- One sheet of a servo motor's stator core, 51.8 mm long in all.
- The rotor is 35 mm in diameter, has eight poles and turns at 3,000 rpm, so the field changes at 200 Hz.
- The aluminium frame's 72 mm bore is shrunk round the core. A 3 mm pin stands 1 mm into that bore at the bottom.
- Twelve coils, each of 36 turns of 0.9 mm wire, with 0.25 mm liners.
- Coils are wound by an arm that circles each tooth, so the neighbouring teeth must be out of its way.
- Plastic end caps have 1.5 mm pegs on a 31.8 mm radius, one at the middle of each coil.
- Operating temperature: about 140 °C.
- 444,000 sheets a year.

At 200 Hz thick iron would run hot, so the core is stacked from 148 sheets of 0.35 mm M270-35A. The quantity pays for a stamping die.

A winding arm cannot circle a tooth in a closed ring. The sheet is stamped round, but sheared between its teeth. Eleven joints end in 0.5 mm webs at the rim, and one is a full seam. The stack opens into a strip, is wound, and closes again. An oblong hole of 2 x 1 mm behind each web spreads its bend. A groove at the seam takes the closing tacks.

The teeth are 5.5 mm wide, and the slot mouths 2 mm. The 36 mm bore leaves 0.5 mm round the rotor. The outside is 72.1 mm, so the cold frame squeezes the joints shut with a grip of 0.1 mm. At 140 °C the aluminium bore has outgrown the steel by 0.095 mm, and hardly any grip is left. The tacks must then keep the ring closed, and the pin must keep it from turning. A notch of 3.2 mm, 1.3 mm deep, clears the pin, and 1.6 mm holes take the pegs.

The part in build123d (millimetres):

```python
"""Stator lamination. Twelve teeth on eleven thin hinges at the rim. It is stamped round; the stack is opened at its seam into a straight strip, wound, and closed again."""

import math
from build123d import *

EDGE = 0.5
SMALL_EDGE = 0.3
LAMINATION = 0.35
STATOR_D, STATOR_GRIP, STATOR_BORE = 72, 0.1, 36
TEETH, TOOTH, SLOT_MOUTH, SLOT_ROUND = 12, 5.5, 2, 0.5
SLOT_TOP, SLOT_BOTTOM = 19.3, 30.8  # from the axis along a tooth, and square to it for winding in layers
TOOTH_STEP = 360 / TEETH
HINGE_HOLE, HINGE_WEB, JOINT = 1, 0.5, 0.01  # the joints are sheared without scrap and lie shut; drawn as hair lines
HINGE_LENGTH = 2  # of the hole along the rim, so that its web bends without cracking
HINGE_RADIUS = (STATOR_D + STATOR_GRIP - HINGE_HOLE) / 2 - HINGE_WEB
SEAM_GROOVE = 2.4  # in the rim, for the tacks that close the core
STATOR_NOTCH = 3.2
STATOR_NOTCH_DEPTH = 1.3
PEG_RADIUS = 31.8
PEG_HOLE = 1.6


def polar(radius, angle):
    return radius * math.cos(math.radians(angle)), radius * math.sin(math.radians(angle))


def on_circle(diameter, count, start=0):
    return [polar(diameter / 2, start + 360 * k / count) for k in range(count)]


TOOTH_ANGLES = [TOOTH_STEP * k for k in range(TEETH)]
SEAM_ANGLE, *HINGE_ANGLES = [tooth - TOOTH_STEP / 2 for tooth in TOOTH_ANGLES]
SEAM_SPOT = polar(STATOR_D / 2, SEAM_ANGLE)
PEG_SPOTS = on_circle(2 * PEG_RADIUS, TEETH)


def slot_outline():
    """The room between two teeth, about +x, with its mouth."""
    flank = [Vector(x, TOOTH / 2).rotate(Axis.Z, -TOOTH_STEP / 2) for x in (SLOT_TOP, SLOT_BOTTOM)]
    top, bottom = (x / math.cos(math.radians(TOOTH_STEP / 2)) for x in (SLOT_TOP, SLOT_BOTTOM))
    with BuildSketch() as slot:
        Polygon((top, 0), *[(corner.X, corner.Y) for corner in flank], (bottom, 0), *[(corner.X, -corner.Y) for corner in reversed(flank)], align=None)
        fillet([corner for corner in slot.vertices() if abs(corner.Y) > 1], SLOT_ROUND)
        with Locations((top, 0)):
            Rectangle(2 * top - STATOR_BORE + 1, SLOT_MOUTH)
    return slot.sketch


def stator_notch():
    with BuildSketch() as notch:
        with Locations((0, STATOR_NOTCH_DEPTH - STATOR_D / 2)):
            RectangleRounded(STATOR_NOTCH, STATOR_NOTCH_DEPTH + EDGE, SMALL_EDGE, align=(Align.CENTER, Align.MAX))
    return notch.sketch


with BuildPart() as lamination:
    with BuildSketch():
        Circle((STATOR_D + STATOR_GRIP) / 2)
        Circle(STATOR_BORE / 2, mode=Mode.SUBTRACT)
        with PolarLocations(0, TEETH, SEAM_ANGLE):
            add(slot_outline(), mode=Mode.SUBTRACT)
            Rectangle(HINGE_RADIUS, JOINT, align=(Align.MIN, Align.CENTER), mode=Mode.SUBTRACT)
        with Locations(SEAM_SPOT):
            Circle(SEAM_GROOVE / 2, mode=Mode.SUBTRACT)
        with PolarLocations(HINGE_RADIUS, len(HINGE_ANGLES), HINGE_ANGLES[0], 360 - TOOTH_STEP):
            SlotOverall(HINGE_LENGTH, HINGE_HOLE, rotation=90, mode=Mode.SUBTRACT)
        with Locations(*PEG_SPOTS):
            Circle(PEG_HOLE / 2, mode=Mode.SUBTRACT)
        add(stator_notch(), mode=Mode.SUBTRACT)
    extrude(amount=LAMINATION)

result = lamination.part
```
